This block carries a motor's power receptacle above its housing and leads four wires down into it.

- Datum: the housing's flat pad, 32 mm wide, under the block's foot.
- In the pad: a 12 mm wire hole on the centre, and four M3 threads on a 14 mm square round it. The screws have heads 5.5 across and 3 high.
- A silicone grommet lines the 12 mm wire hole through block and pad, and keeps the wires off the metal. Its rim, 13.8 across and 1 high, rests on the block's floor between the screw heads.
- Receptacle: flange 35 mm square, four M3 screws on a 27 mm square, 6.8 mm long below the flange. Its shell reaches 5 mm below the flange at 28.6 across, its solder cups 10 mm.
- The receptacle's seat may stand at most 30 mm above the pad.
- Both joints are watertight to IP67, with O-rings of 1.5 mm cord: 25 mm bore below, 30 mm above.
- 40 °C air, water and oil outside, warm housing.
- 20,000 a year.

Height comes from what is stacked inside: a 3 mm floor, 3 mm screw heads, 3 mm of free space for the wires and 10 mm of solder cups make 19 mm.

A380 die casting gives the cup in one shot, with a degree of draft outside. The cavity is 29.8 across near the top, which passes the 28.6 shell, and leaves 2.6 mm of wall there. Both faces are milled flat, and the block is painted.

The screws to the pad go in from inside the cup. The lower O-ring groove, 24.5 to 28.5 across, runs outside their holes, so those holes are on the dry side and need no seals of their own. The upper ring lies in a recess 33.2 across. That leaves 1 mm of metal to the receptacle's threads. Both recesses are 1.15 deep for a 1.5 cord: it is squeezed 23%, and the screws clamp metal on metal.

CAD program (FreeCAD, mm):

```python
"""Connector block."""

import math
import FreeCAD as App
import Part
from FreeCAD import Vector

STOCK = 0.5  # on cast faces that are machined
CORD = 1.5
GROOVE_W = 2
GROOVE_DEPTH = 1.15
PITCH = {2: 0.4, 2.5: 0.45, 3: 0.5, 4: 0.7, 5: 0.8, 6: 1}
CLEAR = {2: 2.2, 2.5: 2.9, 3: 3.4, 4: 4.5, 5: 5.5, 6: 6.6}
DRILL_POINT = 140
BLOCK_W, BLOCK_H = 35, 19
BLOCK_FLOOR, BLOCK_BORE, BLOCK_SCREWS, LEAD_HOLE, BLOCK_THREAD = 3, 29.8, 14, 12, 7.6
BLOCK_RING = 25
POWER_RING = 30
RING_ROOM = 3.2
POWER_HOLES = 27


def turned_by(point, angle):
    """A point of the x-y plane, turned about the axis."""
    c, s = math.cos(math.radians(angle)), math.sin(math.radians(angle))
    return point[0] * c - point[1] * s, point[0] * s + point[1] * c


def around(point, count, start=0):
    return [turned_by(point, start + 360 * k / count) for k in range(count)]


def square(pitch):
    return around((pitch / 2, pitch / 2), 4)


def rounded_square(width, radius, z):
    """A closed wire at height z, centred on the axis."""
    centres = [Vector(x, y, z) for x, y in square(width - 2 * radius)]
    arcs = [Part.makeCircle(radius, c, Vector(0, 0, 1), 90 * k, 90 * (k + 1)) for k, c in enumerate(centres)]
    edges = []
    for k, arc in enumerate(arcs):
        following = arcs[(k + 1) % 4]
        start = arc.valueAt(arc.LastParameter)
        end = following.valueAt(following.FirstParameter)
        edges += [arc, Part.LineSegment(start, end).toShape()]
    return Part.Wire(edges)


def ring(r0, r1, z0, z1):
    base = Vector(0, 0, z0)
    return Part.makeCylinder(r1, z1 - z0, base).cut(Part.makeCylinder(r0, z1 - z0, base))


def drill_depth(size, thread):
    return thread + 2 * PITCH[size]


def tapped(size, thread):
    """A blind tapped hole that runs from the origin toward -z, to subtract."""
    r, depth = (size - PITCH[size]) / 2, drill_depth(size, thread)
    tip = depth + r / math.tan(math.radians(DRILL_POINT / 2))
    major = Part.makeCylinder(size / 2, thread + 1, Vector(0, 0, -thread))
    drill = Part.makeCylinder(r, depth - thread, Vector(0, 0, -depth))
    point = Part.makeCone(0, r, tip - depth, Vector(0, 0, -tip))
    return major.fuse(drill).fuse(point).removeSplitter()


def cast_connector_block():
    width, radius, height = BLOCK_W + 0.6, 2, BLOCK_H + 2 * STOCK
    inset = height * math.tan(math.radians(1))
    body = Part.makeLoft([
        rounded_square(width, radius, -STOCK),
        rounded_square(width - 2 * inset, radius - inset, height - STOCK),
    ], True, True)
    bore = Part.makeCone(BLOCK_BORE / 2 - 0.5, BLOCK_BORE / 2, BLOCK_H + STOCK - BLOCK_FLOOR, Vector(0, 0, BLOCK_FLOOR))
    bore = bore.makeFillet(0.6, [e for e in bore.Edges if abs(e.CenterOfMass.z - BLOCK_FLOOR) < 1e-4])
    lead = Part.makeCone(LEAD_HOLE / 2, LEAD_HOLE / 2 + 0.3, BLOCK_FLOOR + STOCK, Vector(0, 0, -STOCK))
    return body.cut(bore).cut(lead)


part = cast_connector_block()
part = part.common(Part.makeBox(2 * BLOCK_W, 2 * BLOCK_W, BLOCK_H, Vector(-BLOCK_W, -BLOCK_W, 0)))
for x, y in square(BLOCK_SCREWS):
    part = part.cut(Part.makeCylinder(CLEAR[3] / 2, BLOCK_H + 2, Vector(x, y, -1)))
for x, y in square(POWER_HOLES):
    part = part.cut(tapped(3, BLOCK_THREAD).translated(Vector(x, y, BLOCK_H)))
# room for an O-ring below and above, so that the screws clamp metal on metal
part = part.cut(ring((BLOCK_RING + CORD - GROOVE_W) / 2, (BLOCK_RING + CORD + GROOVE_W) / 2, 0, GROOVE_DEPTH))
part = part.cut(Part.makeCylinder((POWER_RING + RING_ROOM) / 2, GROOVE_DEPTH + 1, Vector(0, 0, BLOCK_H - GROOVE_DEPTH)))

result = part.removeSplitter()
Part.show(result)
```
